We need the piece that carries a robot finger's base hinge on its bracket; three a year, used indoors.

Take the hinge axis as datum. The bracket's flat back face lies 17.5 mm in front of it. The bracket is 20 mm wide and 4 mm thick, with two lengthwise slots for M4 screws, 10 mm apart and level with the axis. The piece must slide there and clamp.

Two flanged bearings, 4 × 7 × 2.5 mm with an 8.2 × 0.6 mm flange, hold the shaft. Their inner faces stand 12 mm apart. An 18.4 mm wheel turns between them. Behind the axis a 17 mm wide block swings with the finger, its front 8.5 mm from the axis.

An angle sensor's mount sits on the left side, with two M2 screws 10 mm in front of the axis and 8 mm apart. At worst two wires pull the shaft toward the wrist with 145 N.

The wires' pull acts 17.5 mm behind the bracket, so it tips the fork: 145 × 17.5 = 2.5 N·m. The foot therefore reaches 9 mm below the screws, which then share 2.5/0.009, about 280 N.

I mill it from 6061-T6; three a year justify no tooling. The shape is a U. Its 6 mm web takes the M4 threads right through and stays 2.3 mm clear of the wheel. The walls are 2.5 mm thick, the bearing's own width, and stand 12 mm apart, so both bearing faces end flush.

The bearings go in from outside. Each flange lies in a 0.6 mm deep recess and stops the bearing from moving inward. The walls end in an 8 mm radius round the axis, which leaves 0.5 mm to the block behind. Both walls have the M2 threads for a sensor mount.

CAD program (CadQuery, mm):

```python
"""Base fork."""

import cadquery as cq

PITCH = {1.6: 0.35, 2: 0.4, 2.5: 0.45, 3: 0.5, 4: 0.7}
LEAD_IN = 0.3
PALM_T = 5
BRACKET_T = 4
SLOT_X = 5
BRACKET_BACK = PALM_T + BRACKET_T
GAP, PLATE_T = 6, 2.5  # from the middle plane to a side wall; the wall
OUTER = GAP + PLATE_T
BEARING_D = 7
FLANGE_T = 0.6
BEARING_SEAT = BEARING_D - 0.01  # K7: a tighter seat would take up so small a bearing's own play
MOUNT_SCREW_Z = -10
MOUNT_SCREWS = [(y, MOUNT_SCREW_Z) for y in (-4, 4)]
BASE_Y = 26.5
FORK_R, FORK_WEB, FORK_HEEL, HEEL_T, FORK_FLANGE_BORE = 8, 6, 9, 7, 9.5
FORK_FRONT = BRACKET_BACK - BASE_Y
FORK_THREAD = 7.1
CROSS_FILLET = 2.2


def on_x(part, x, side, *spots):
    """Places for holes in a face at x that looks along side * X, by their (y, z)."""
    face = cq.Workplane(cq.Plane(origin=(x, 0, 0), xDir=(0, 1, 0), normal=(side, 0, 0)))
    return part.copyWorkplane(face).pushPoints([(y, side * z) for y, z in spots])


def on_y(part, y, *spots):
    return part.copyWorkplane(cq.Workplane("XZ", origin=(0, y, 0))).pushPoints(spots)


def core_depth(d, depth):
    """How deep a blind thread is drilled."""
    return depth + 1.6 * PITCH[d]


def tapped(part, y, spots, d, depth):
    part = on_y(part, y, *spots).hole(d, depth)
    return on_y(part, y, *spots).hole(d - PITCH[d], core_depth(d, depth))


def bearing_seat(part, side, depth, flange_bore):
    part = on_x(part, side * OUTER, side, (0, 0)).hole(flange_bore, FLANGE_T)
    return on_x(part, side * (OUTER - FLANGE_T), side, (0, 0)).cskHole(
        BEARING_SEAT, BEARING_SEAT + 2 * LEAD_IN, 90, depth - FLANGE_T
    )


heel = FORK_FRONT + HEEL_T
fork = (
    cq.Workplane("YZ")
    .moveTo(0, FORK_R)
    .lineTo(FORK_FRONT, FORK_R)
    .lineTo(FORK_FRONT, -FORK_HEEL)
    .lineTo(heel - FORK_HEEL + FORK_R, -FORK_HEEL)
    .lineTo(heel, -FORK_R)
    .lineTo(0, -FORK_R)
    .threePointArc((FORK_R, 0), (0, FORK_R))
    .close()
    .extrude(OUTER, both=True)
    .edges(cq.selectors.NearestToPointSelector((0, heel, -FORK_R)))
    .fillet(CROSS_FILLET)
)
fork = fork.cut(
    cq.Workplane("XY")
    .box(2 * GAP, 3 * FORK_R, 3 * FORK_R, centered=(True, False, True))
    .translate((0, FORK_FRONT + FORK_WEB, 0))
)
for side in (-1, 1):
    fork = bearing_seat(fork, side, PLATE_T, FORK_FLANGE_BORE)
    fork = on_x(fork, side * OUTER, side, *[(z, y) for y, z in MOUNT_SCREWS]).hole(2, PLATE_T)
fork = tapped(fork, FORK_FRONT, [(-SLOT_X, 0), (SLOT_X, 0)], 4, FORK_THREAD)

result = fork
```
